Needed: the larger half of a servo's third compound gear, 2,000 a year. It is pressed on a pinion whose stub is 3.02 mm across and 2.6 mm long. Heights are from the pinion's shoulder, where the wheel's upper face stops.

It is driven 3:1 by a 10-tooth pinion, module 0.3, 20°, profile shift +0.4, at 6 mm centres, with teeth from -2.8 to -1.75 mm. Another gear on that same neighbouring axis crowds it from above: 4.68 mm across, reaching down to -1.5 mm, with a 3 mm nose to -1.6 mm. Below -2.65 mm the space belongs to other gears.

The teeth take 19 N at stall and the press joint 0.085 N m. The train runs in grease. The shop can grind bores from 3 mm upward.

The driver's 10 teeth at 3:1 call for 30, with a shift of -0.4 to keep the 6 mm centres. That makes the wheel 9.36 mm across, wide enough to run under the neighbouring gear. Its teeth therefore have to stay below -1.6 mm.

They sit at the bottom, from -2.6 to -1.7 mm, and a plain hub rises from there to the shoulder. The hub is 5 mm across and passes the 4.68 mm neighbour with 1.16 mm to spare. It also lengthens the press joint from 0.9 to 2.6 mm.

With 19 N on about 0.85 mm of shared face, the flanks see roughly 1,500 MPa, far too much for brass. The wheel is 16MnCr5, turned, drilled, hobbed on its bore and case-hardened. The 3 mm bore is ground afterwards so that the press fit stays true, and has a 0.2 mm lead-in.

CAD program (FreeCAD, mm):

```python
"""Third wheel."""

import math
import FreeCAD as App
import Part
from FreeCAD import Vector

MODULE, PRESSURE_ANGLE = 0.3, 20  # the first four meshes would be finer, but this is the finest hob
TEETH, SHIFT, THINNED = 30, -0.4, 0.015
BORE = 3
WHEEL_FACE = 0.9
HUB = 1.7
HUB_D = 5
GEAR_EDGE = 0.2  # lead-in of the bore, on the upper face, where the stub enters

TIP_D = MODULE * (TEETH + 2 + 2 * SHIFT)
AXIS = Vector(0, 0, 1)


def rim(part, z, centre, diameter):
    """The round edge of that size at that place."""
    return [
        e for e in part.Edges
        if isinstance(e.Curve, Part.Circle)
        and abs(2 * e.Curve.Radius - diameter) < 1e-3
        and (e.Curve.Center - Vector(*centre, z)).Length < 1e-3
    ]


def tooth_gaps(z, depth):
    """The involute gaps of a spur gear, with a tooth on +X."""
    pressure = math.radians(PRESSURE_ANGLE)
    pitch_r = MODULE * TEETH / 2
    base_r = pitch_r * math.cos(pressure)
    root_r = pitch_r - MODULE * (1.25 - SHIFT)
    outer_r = TIP_D / 2 + 0.005
    tooth = MODULE * (math.pi / 2 + 2 * SHIFT * math.tan(pressure)) - THINNED

    def flank(r, side):
        roll = math.acos(min(base_r / r, 1))
        half = math.pi / TEETH - tooth / 2 / pitch_r - (math.tan(pressure) - pressure) + math.tan(roll) - roll
        return Vector(r * math.cos(half), side * r * math.sin(half), z)

    def involute(side):
        curve = Part.BSplineCurve()
        curve.interpolate([flank(r, side) for r in radii])
        return curve.toShape()

    start_r = max(base_r, root_r + 0.02)
    radii = [start_r + (outer_r - start_r) * (k / 5) ** 1.5 for k in range(6)]
    root = Part.makePolygon([flank(start_r, -1), flank(root_r, -1), flank(root_r, 1), flank(start_r, 1)])
    mouth = Part.makePolygon([flank(outer_r, 1), Vector(outer_r + MODULE, 0, z), flank(outer_r, -1)])
    outline = Part.Wire(root.Edges + [involute(1)] + mouth.Edges + [involute(-1)])
    gap = Part.Face(outline).extrude(Vector(0, 0, -depth))
    return [gap.rotated(Vector(0, 0, 0), AXIS, (k + 0.5) * 360 / TEETH) for k in range(TEETH)]


wheel = Part.makeCylinder(TIP_D / 2, WHEEL_FACE, Vector(0, 0, -HUB - WHEEL_FACE))
wheel.rotate(Vector(0, 0, 0), AXIS, 180 / TEETH)  # the seam falls in a gap, not on a tooth
wheel = wheel.cut(tooth_gaps(-HUB, WHEEL_FACE))

hub = Part.makeCylinder(HUB_D / 2, HUB, Vector(0, 0, -HUB))
part = wheel.fuse(hub).removeSplitter()
part = part.cut(Part.makeCylinder(BORE / 2, HUB + WHEEL_FACE + 2, Vector(0, 0, -HUB - WHEEL_FACE - 1)))
part = part.makeChamfer(GEAR_EDGE, rim(part, 0, (0, 0), BORE))

result = part
Part.show(result)
```
